- Covers the computer of a small rover, and comes off for service.
- Datum: the plane it lies on, y = 0 at the frame's rear face, x = 0 in the middle.
- Support: a flange along each side, flat from about x = ±89 outward and from y = 88 forward, with M4 threads at x = ±98, y = 98 and 129.
- Frame rails rise at x = ±110. A fixed deck begins at y = 140.
- Antenna mounts reach forward to y = 41; leads come up between them and the lid.
- The computer's top is 12 mm below the datum.
- A payload's tether is held by an M4 screw at x = -46, y = 112.
- Load: a 2 kg payload may rest on it, with 3 g jolts: 59 N.
- 20 needed each year.

A flat sheet is enough, since a flange along each side already carries it. It is cut by laser from 2 mm 5052 and powder-coated.

With 59 N in the middle of a 178 mm span, the moment is 2.6 N m. On 84.5 x 2² / 6 = 56 mm³ that is 47 MPa, and the sheet sags under 2 mm, against 12 mm of room above the computer. A bent stiffening edge would add a step and gain nothing needed.

It measures 218 mm across, which leaves 1 mm to each rail, and runs from y = 55 to 139.5 mm. The front edge leaves a 0.5 mm joint with the deck. The rear edge stops 14 mm short of the antenna mounts, so leads can pass.

Four 4.5 mm holes match the flange threads. A 5.4 mm hole takes a pressed-in nut for the tether's screw, because 2 mm of sheet is too thin for a thread.

CAD program (CadQuery, mm):

```python
"""Lid."""

import cadquery as cq

CLEAR = {3: 3.4, 4: 4.5, 5: 5.5, 10: 10.5}
CLINCH_HOLE = 5.4
SHEET = 2
CORNER_R = 3
DECK_HALF = 109
LID_Y = (55, 139.5)
DECK_SCREW_X = 98
LID_SCREW_Y = (98, 129)
LID_POINT = (-46, 112)  # a screw that a payload's tether goes under
SIDES = (1, -1)


lid = (
    cq.Workplane("XY")
    .center(0, sum(LID_Y) / 2)
    .rect(2 * DECK_HALF, LID_Y[1] - LID_Y[0])
    .extrude(SHEET)
    .edges("|Z")
    .fillet(CORNER_R)
    .faces(">Z")
    .workplane(origin=(0, 0, SHEET))
    .pushPoints([(s * DECK_SCREW_X, y) for s in SIDES for y in LID_SCREW_Y])
    .hole(CLEAR[4])
    .faces(">Z")
    .workplane(origin=(0, 0, SHEET))
    .pushPoints([LID_POINT])
    .hole(CLINCH_HOLE)
)

result = lid
```
